Air at 17.2 bar drives this part both ways along a 50.8 mm bore at up to 500 mm/s: 3,486 N forward, 2,615 N back. The datum is its front face, against the 25.4 mm shoulder of a steel rod; from there the rod continues back with a 16.96 mm spigot 3 mm long and a 5/8-18 thread to 28.1 mm, which is screwed in with anaerobic thread lock that also seals it between the two chambers. It carries two lip seals (41.3 × 50.8 × 4.8 mm), one for each direction, and a split wear band 7.9 mm wide and 1.6 mm thick that takes up to about 700 N sideways. At the ends of travel it lands on flat steel faces with central holes of 26 and 32.4 mm, chamfers included. Across the middle of each face runs a slot 45 mm long, 10 mm wide and 0.8 mm deep, which lets air out past the piston's landing face to the rest of its area. Plan for 300 a year.

The order of the grooves sets the length: a seal near each face, open toward its own chamber, and the wear band between them. With the lands this comes to 28.6 mm, which also covers the rod's thread.

I turn it from 6061-T6 bar. The body is 50.3 mm in diameter, 0.25 mm clear of the bore all round, so the band guides it and the aluminium stays off the wall.

The flanges outside the seals are only 2 mm thick and shouldn't take landings. Each face therefore has a 40 mm boss, 0.8 mm high. It is smaller than the 41.3 mm seal groove floor, so the blow goes into the solid core, and it is wide enough to land round both holes.

A 17 mm bore, 5 mm deep, centres the rod's spigot ahead of the thread. The rod's shoulder takes the push and the thread takes the pull.

The part in FreeCAD (millimetres):

```python
"""Piston. Z = 0 is the rear face; the front face, the brief's datum, is at Z = PISTON_L."""

import FreeCAD as App
import Part
from FreeCAD import Vector

IN = 25.4
BORE = 2 * IN
EDGE = 0.5
PISTON_L = 1.125 * IN
PISTON_D = BORE - 0.5
BOSS_D = 40  # the piston stops on this solid core, and its seals' flanges stay clear
BOSS_H = 0.8
PISTON_LAND = 2
CUP_GROOVE_D = 1.625 * IN
CUP_GROOVE_W = 5.2  # the seal's height and a tenth
BAND_T = IN / 16
BAND_W = 5 / 16 * IN
BAND_FIT = 0.1
BAND_GROOVE_D = BORE - BAND_FIT - 2 * BAND_T
BAND_GROOVE_W = BAND_W + 0.2
STUD_THREAD = 5 / 8 * IN
SPIGOT_D = 17
SPIGOT_BORE_L = 5
CUP_GROOVES = (BOSS_H + PISTON_LAND, PISTON_L - BOSS_H - PISTON_LAND - CUP_GROOVE_W)
BAND_GROOVE_AT = (PISTON_L - BAND_GROOVE_W) / 2


def disc(diameter, start, width):
    return Part.makeCylinder(diameter / 2, width, Vector(0, 0, start))


def ring(inner, outer, start, width):
    return disc(outer, start, width).cut(disc(inner, start, width))


def rims(shape, diameter, *heights):
    """The circular edges of that diameter at those heights."""
    circles = [e for e in shape.Edges if isinstance(e.Curve, Part.Circle)]
    return [e for e in circles if abs(2 * e.Curve.Radius - diameter) < 1e-3 and any(abs(e.Curve.Center.z - z) < 1e-3 for z in heights)]


piston = disc(BOSS_D, 0, PISTON_L)
piston = piston.fuse(disc(PISTON_D, BOSS_H, PISTON_L - 2 * BOSS_H)).removeSplitter()
piston = piston.cut(disc(STUD_THREAD, 0, PISTON_L))
piston = piston.cut(disc(SPIGOT_D, PISTON_L - SPIGOT_BORE_L, SPIGOT_BORE_L))
for start in CUP_GROOVES:
    piston = piston.cut(ring(CUP_GROOVE_D, BORE, start, CUP_GROOVE_W))
piston = piston.cut(ring(BAND_GROOVE_D, BORE, BAND_GROOVE_AT, BAND_GROOVE_W))
piston = piston.makeChamfer(EDGE, rims(piston, PISTON_D, BOSS_H, PISTON_L - BOSS_H) + rims(piston, SPIGOT_D, PISTON_L))

result = piston
Part.show(result)
```
